Each rotor of a 24 g toy quadcopter needs a fence on its outer side, so that a flat wall meets it before the blades. It is sold as a spare and changed by hand, without opening the body.

Heights are from the floor, distances from the motor's axis, which stands 35.36 mm from the craft's centre on a diagonal:
- The steel motor can, 6.0 mm across, is bare between heights 14 and 16.0, from 1.9 mm inboard of its axis outward.
- Outboard of it lies an open half-round channel, radius 1.9 mm, centred at height 14 and ending at 7.6 mm.
- Blades sweep a 19 mm radius, above height 21.4.
- The whole craft must fit a 120 mm square.
- Carry the craft's weight, 0.24 N, at the outer edge. In 1 m falls, bend rather than snap.
- 800,000 a year.

An open band grips the bare can. It wraps 230 degrees, so its mouth is 5.4 mm wide and must spread by 0.6 mm to pass the can: it snaps on from outside and pulls off again. A 3.6 mm peg lies in the channel and stops it from turning; an upright hole cores the peg.

Two slim spokes carry a bow whose inner face is about 25 mm from the axis at its middle, 6 mm outside the blade circle and below the blades. Four guards measure 105 mm across.

The craft's weight on the bow puts 0.12 N on each spoke, 23 mm from the band. On an oval of 1.2 x 1.7 mm that is 2.8 / 0.34 = 8 MPa. A knock of 2 N gives 68 MPa, which bends nylon that has taken up moisture. So the material is PA6, which yields before it breaks; the fall is still to be tested.

It is injection moulded, with the gate in the middle of the bow.

CAD program (build123d, mm):

```python
"""Guard."""

import functools
import math
from build123d import *

SEAM = 14
DRAFT = 1
BAND_R, BAND_TOP = 4.05, 15.9
BAND_BORE, BAND_WRAP = 5.91, 115  # the open band is pushed in from outside and snaps round the can
PEG_D, PEG_U, PEG_HOLE_U, PEG_HOLE_D = 3.6, 6.3, 4.9, 1.4
SPOKE_U, SPOKE_W, SPOKE_Z, SPOKE_ANGLE, SPOKE_CLIMB = 1.8, 3.15, 15, 23, 5.7
SPOKE_ROWS = [(0, 1.2, 1.6), (1.8, 1.25, 1.9), (7, 1.4, 1.75), (14, 1.6, 1.4), (21, 1.75, 1.2), (22.6, 1.9, 1.2), (23.55, 2.8, 1.2)]  # along it, width, height
BOW_ROWS = [(0, 26.2, 16.8, 1.9, 1.3), (4.2, 25.9, 16.9, 1.7, 1.4), (8.4, 25, 17.1, 1.2, 1.6), (12.6, 23.6, 17.3, 0.95, 1.8), (16.8, 21.7, 17.3, 0.9, 1.9)]  # w, u, z, width, height


def polar(angle, u, w=0.0):
    """Plan position of a point u along a line at that angle and w to its left."""
    c, s = math.cos(math.radians(angle)), math.sin(math.radians(angle))
    return u * c - w * s, u * s + w * c


def lean(height, angle=DRAFT):
    return height * math.tan(math.radians(angle))


@functools.cache
def make_guard():
    """About the motor's axis, at its height above the floor, pointing outboard along +x."""
    with BuildPart() as guard:
        for w, u, z, width, height in [(-w, *rest) for w, *rest in BOW_ROWS[:0:-1]] + BOW_ROWS:
            with BuildSketch(Plane((u, w, z), (1, 0, 0), (0, -1, 0))):
                add(oval_section(width, height))
        loft()
        for flank in (1, -1):
            for along, width, height in SPOKE_ROWS:
                u, w = polar(flank * SPOKE_ANGLE, along)
                centre = (SPOKE_U + u, flank * SPOKE_W + w, SPOKE_Z + lean(along, SPOKE_CLIMB))
                with BuildSketch(Plane(centre, polar(flank * SPOKE_ANGLE, 0, 1), polar(flank * SPOKE_ANGLE, 1))):
                    add(oval_section(width, height))
            loft(ruled=True)
        with BuildSketch(Plane.XY.offset(SEAM)):  # the band round the motor
            Circle(BAND_R)
            Polygon((0, 0), polar(BAND_WRAP, 9), (-9, 0), polar(-BAND_WRAP, 9), align=None, mode=Mode.SUBTRACT)
        extrude(amount=BAND_TOP - SEAM)
        with BuildPart() as peg:
            with BuildSketch(Plane.YZ):
                with Locations((0, SEAM)):
                    Circle(PEG_D / 2)
            extrude(amount=PEG_U)
            fillet(peg.faces().sort_by(Axis.X)[-1].edges(), 0.3)
        with Locations((0, 0, BAND_TOP)):
            Hole(BAND_BORE / 2, 5)
        with Locations((PEG_HOLE_U, 0, BAND_TOP)):
            Hole(PEG_HOLE_D / 2, 5)
    return guard.part


def oval_section(width, height):
    """An ellipse that starts at its bottom, however it lies, so that a loft of them doesn't twist."""
    circle = Edge.make_circle(1).rotate(Axis.Z, -90).transform_geometry(Matrix([[width / 2, 0, 0, 0], [0, height / 2, 0, 0], [0, 0, 1, 0], [0, 0, 0, 1]]))
    return Face(Wire([circle]))


result = make_guard()
```
